We need a cover for the loader beam of a wafer furnace, 20 a year. It keeps fingers out of the linear rail and the rail's particles away from the wafers. Operators see it and wipe it down.

The datum is the top front edge of the beam's web, an upright plate 12 mm thick:
- **Fixing:** three M4 threads in the web's top edge, 7 mm behind the front, 414 mm apart, the middle one at mid-length.
- **End plates:** level with the web's top, 54 mm deep and 1,368 mm apart over their outsides. Their top corners have a 2 mm radius.
- **Carriage:** it runs behind the web, and its back reaches 51 mm from the front. Its arm leaves to the rear along the whole stroke, with the arm's top 60 mm below the datum.
- **Floor plate:** its top is 123.5 mm below.
- **Lower cover:** it closes the rear from the floor plate up to 79.5 mm below the datum.

The furnace's quartz door passes 76 mm behind the web's front. The cover must come off upward for service. It carries no load.

A channel open at the bottom covers front, top and back in one piece and lifts straight off after three screws. It is laser cut from 1.5 mm stainless 304, folded twice and polished, so it wipes clean and has no paint to chip.

- **Front:** 123 mm high, down to 2 mm above the floor plate.
- **Back:** only 57 mm high. It ends 4.5 mm above the arm, which needs its way out along the whole stroke.
- **Depth:** 58.5 mm. The back's inner face touches the end plates at 54 mm and clears the carriage by 3 mm. The quartz door passes 20 mm behind it.
- **Gap at the front:** 1.5 mm between cover and web. The fold's inside radius is 1.5 mm too, so the web's square corner doesn't foul it and the top lies flat.
- **Length:** 1,372 mm, 2 mm past each end plate.

At the rear the cover doesn't keep fingers out: between its back and the lower cover a slot 24 mm high stays open for the arm, and a finger reaches the carriage through it. The arm is 15 mm thick, so no lip can close the slot. Only the limits of the loader's drive, 120 N and 15 mm/s, spare a hand there, and that still pinches. A hand-crush warning 40 mm high is therefore laser-marked on the top near both ends, where the carriage closes on the end plates. Its middle is 36 mm from the cover's end, and it reads from the front. The laser only darkens the steel, after polishing, so the top stays smooth to wipe and the model gives the mark's place in words only.

The warning doesn't close the slot, and the need stays missed there. The lead engineer must decide whether to accept that, or to have the beam redrawn with a band that runs with the arm and covers the slot.

The slot misses the other need as well: the rail lies level with it, and its particles can drift out to the wafers, which stand beside the beam when they are withdrawn. The cover holds them back only at the front and the top. The rail must therefore run on low-dust clean-room grease, and a particle count on test wafers, after a run in and out, must show whether that is enough.

The two legs face each other closely, so the second fold needs a gooseneck punch, which is a standard tool.

The part in build123d (millimetres):

```python
"""Beam cover. x runs along the beam from mid-length, y to the rear from the web's front, and z up from the floor plate's underside, 133.5 below the datum."""

from functools import cache
from build123d import *

SKIN = 1.5
CLEAR = {3: 3.4, 4: 4.5, 5: 5.5, 6: 6.6, 8: 9, 10: 11}
DRIVE_Y = -102  # middle of the post under the beam, in the furnace's coordinates
POST_TOP = 861
CROSS_HEAD_H = 49
BEAM_L, BEAM_END, BEAM_FRONT, BEAM_TOP, BEAM_COVER_H = 1372, -248, DRIVE_Y - 86, 1045, 123
BEAM_X, BEAM_Z = BEAM_END - BEAM_L / 2, POST_TOP + CROSS_HEAD_H
BEAM_W = 54
SLOT_ZS = (54, 78)


def on(places, points, z=0):
    """The points (x, y) on each of the places, at the height z over it."""
    return [at * Pos(x, y, z) for at in places for x, y in points]


def spread(first, last, count):
    return [first + (last - first) * k / (count - 1) for k in range(count)]


BEAM = Pos(BEAM_X, BEAM_FRONT, BEAM_Z)
BEAM_COVER_SEATS = on([BEAM], [(x, 7) for x in spread(-414, 414, 3)], BEAM_TOP - BEAM_Z)
CUT = Mode.SUBTRACT
ON_BASE = (Align.CENTER, Align.CENTER, Align.MIN)


def outline_of(points, plane):
    """A sketch through points (u, v), or (u, v, radius) where the corner is round."""
    with BuildSketch(plane) as outline:
        Polygon(*[point[:2] for point in points], align=None)
        for u, v, radius in (point for point in points if len(point) == 3):
            fillet(outline.vertices().sort_by_distance((u, v, 0))[0], radius)
    return outline.sketch


def prism(points, start, end, plane=Plane.XY, mode=Mode.ADD):
    extrude(outline_of(points, plane.offset(start)), end - start, dir=plane.z_dir, mode=mode)


def folded(line, thick, start, end, plane=Plane.YZ):
    """Sheet folded along a line of corners. The metal lies left of the line; the inside radius is one thickness."""
    points = [Vector(*point) for point in line]
    ways = [(b - a).normalized() for a, b in zip(points, points[1:])]
    near, far = [], []
    for point, before, after in zip(points, ways[:1] + ways, ways + ways[-1:]):
        across = point + Vector(-before.Y - after.Y, before.X + after.X) * (thick / (1 + before.dot(after)))
        turn = before.cross(after).Z
        radii = [(), ()] if abs(turn) < 1e-6 else [(2 * thick,), (thick,)] if turn > 0 else [(thick,), (2 * thick,)]
        near.append((point.X, point.Y, *radii[0]))
        far.append((across.X, across.Y, *radii[1]))
    prism(near + far[::-1], start, end, plane)


def drill(places, screws, d, depth=12):
    """Holes under the screws, in the piece that stands at these places. Tapped holes have the thread's diameter."""
    with Locations(*[at.inverse() * screw * Pos(0, 0, -depth) for at in places for screw in screws]):
        Cylinder(d / 2, depth, align=ON_BASE, mode=CUT)


@cache
def make_beam_cover():
    """A hand-crush warning 40 high is laser-marked on the top at x = -650 and 650, y = 26, to be read from the front. It has no depth."""
    top = BEAM_TOP - BEAM_Z
    with BuildPart() as cover:
        folded([(BEAM_W + SKIN, SLOT_ZS[1]), (BEAM_W + SKIN, top), (-2 * SKIN, top), (-2 * SKIN, top - BEAM_COVER_H)], SKIN, -BEAM_L / 2, BEAM_L / 2)
        drill([BEAM], BEAM_COVER_SEATS, CLEAR[4])
    return cover.part


result = make_beam_cover()
```
